This is the face of a small camera robot. It holds two laser pointers and guards the camera when pupils drive into walls. Heights are from the deck it stands on, widths from the centre line, in mm.

The lasers are 11 in diameter, centred 37.3 out and 20.1 up, and their beams must stay parallel. The lens holder is 15.6 in diameter, 37.2 up, and passes through the face; the face may not touch it. The lens in it ends 7.3 in front of the face, the lasers 11.3. The camera board behind is 41 wide and reaches 50.3 up.

A steel bracket leg, 35 wide, 19 high and 1.9 thick, supports the face from behind. It is open in the middle, 26.4 wide, from 7.8 up. Tracks run from 32.6 outward, up to 3.4 high.

Design load: 50 N rearward, 37.3 out and 26.3 up. Indoors; 1,000 a year.

I choose 4.5 mm cast acrylic, laser-cut: at this volume a flat sheet needs no tool, and the cut leaves clean edges on the piece that everyone sees.

The foot is 39 mm wide and stays between the tracks. Above them, two ears 17 mm high reach out to 95.4 mm overall for the lasers. A 50 N push on one ear acts 17.8 mm outside the foot. Counting only the ear's own height, that is 890 N mm on 17 × 4.5² / 6 = 57 mm³, or 16 MPa, which acrylic takes. A flat wall meets the lasers first, 4 mm ahead of the lens, and pushes on the face through their glue: 50 N on π × 11 × 4.2 = 145 mm², or 0.3 MPa. A chair leg that comes in between the lasers can still strike the lens.

The lens opening is 17.4 mm, so 0.9 mm stays free all round. The laser bores are reamed to 11.1 mm, which leaves a thin glue line in which each beam can be aimed, and have a small lead-in at the back.

A recess 0.5 mm deep, milled after the cut, locates the bracket for bonding. The face is annealed at 80 °C before any gluing, because glue crazes laser-cut edges that are still under stress. Seven upright slots lie within the bracket's opening. There are also two 3.2 mm holes.

The shoulders' radius is 8 mm, which covers the top corners of the camera board by 0.2 mm. A rounder shoulder of 11.5 mm would leave them 0.6 mm outside the face.

The part in CadQuery (millimetres):

```python
"""Front plate. Its back is at z = 0."""

import math
import cadquery as cq

LEAD_IN = 0.3
CHASSIS_H = 16
CHASSIS_Z = 7.4
CHASSIS_TOP = CHASSIS_Z + CHASSIS_H
DECK_T = 3
DECK_TOP = CHASSIS_TOP + DECK_T
PLATE_T = 4.5
PLATE_TOP = 77
FOOT_W, HEAD_W, EARS_W = 39, 54.6, 95.4
EAR_BOTTOM, EAR_TOP = 38.2, 55.2
SHOULDER_R, NECK_R, EAR_R, ARMPIT_R = 8, 5, 5, 1.5  # the shoulders cover the camera board's top corners
GRILLE_SLOTS, GRILLE_PITCH, GRILLE_W, GRILLE_H, GRILLE_Z = 7, 3.9, 2.4, 17.4, 43.2
LENS_Z, LENS_HOLE_D = 63.6, 17.4  # the plate stands clear of the camera all round
LASER_X, LASER_Z = 37.3, 46.5
EYE_X, EYE_D = 25.4, 3.2
BRACKET_W = 35
BRACKET_H = 19
BRACKET_CORNER_R = 2
RECESS_DEPTH, RECESS_PLAY = 0.5, 0.2
LASER_D = 11
LASER_PLAY = 0.1  # glue line; a jig holds each beam on its mark while the glue sets


def fillet_at(body, radius, *points):
    """Round the upright edges at these points and at their mirror images across x = 0."""
    return (
        body.edges("|Z")
        .filter(lambda e: any(math.dist((abs(e.Center().x), e.Center().y), p) < 0.01 for p in points))
        .fillet(radius)
    )


def both_sides(half):
    return half + [(-x, y) for x, y in reversed(half)]


def front_plate_blank():
    """Seen from the front, with y = 0 on the deck."""
    low, high, top = EAR_BOTTOM - DECK_TOP, EAR_TOP - DECK_TOP, PLATE_TOP - DECK_TOP
    outline = both_sides([(FOOT_W / 2, 0), (FOOT_W / 2, low), (EARS_W / 2, low), (EARS_W / 2, high), (HEAD_W / 2, high), (HEAD_W / 2, top)])
    blank = cq.Workplane("XY").polyline(outline).close().extrude(PLATE_T)
    blank = fillet_at(blank, SHOULDER_R, (HEAD_W / 2, top))
    blank = fillet_at(blank, NECK_R, (HEAD_W / 2, high))
    blank = fillet_at(blank, EAR_R, (EARS_W / 2, low), (EARS_W / 2, high))
    return fillet_at(blank, ARMPIT_R, (FOOT_W / 2, low))


laser_y = LASER_Z - DECK_TOP
lasers = [(-LASER_X, laser_y), (LASER_X, laser_y)]
eyes = [(-EYE_X, laser_y), (EYE_X, laser_y)]

plate = (
    front_plate_blank()
    .faces(">Z")
    .workplane(origin=(0, 0, 0))
    .pushPoints([(0, LENS_Z - DECK_TOP)])
    .hole(LENS_HOLE_D)
    .pushPoints(lasers)
    .hole(LASER_D + LASER_PLAY)
    .pushPoints(eyes)
    .hole(EYE_D)
)
grille = (
    cq.Workplane("XY", origin=(0, GRILLE_Z - DECK_TOP, 0))
    .rarray(GRILLE_PITCH, 1, GRILLE_SLOTS, 1)
    .slot2D(GRILLE_H, GRILLE_W, 90)
    .extrude(PLATE_T)
)

# Recess for the bracket and lead-ins for the lasers
recess = (
    cq.Workplane("XY")
    .box(BRACKET_W + RECESS_PLAY, 2 * BRACKET_H + RECESS_PLAY, RECESS_DEPTH, centered=(True, True, False))
    .edges("|Z")
    .fillet(BRACKET_CORNER_R)
)
cone = cq.Solid.makeCone((LASER_D + LASER_PLAY) / 2 + LEAD_IN, (LASER_D + LASER_PLAY) / 2, LEAD_IN)
lead_ins = cq.Workplane("XY").pushPoints(lasers).eachpoint(lambda loc: cone.moved(loc))

result = plate.cut(grille).cut(recess).cut(lead_ins)
```
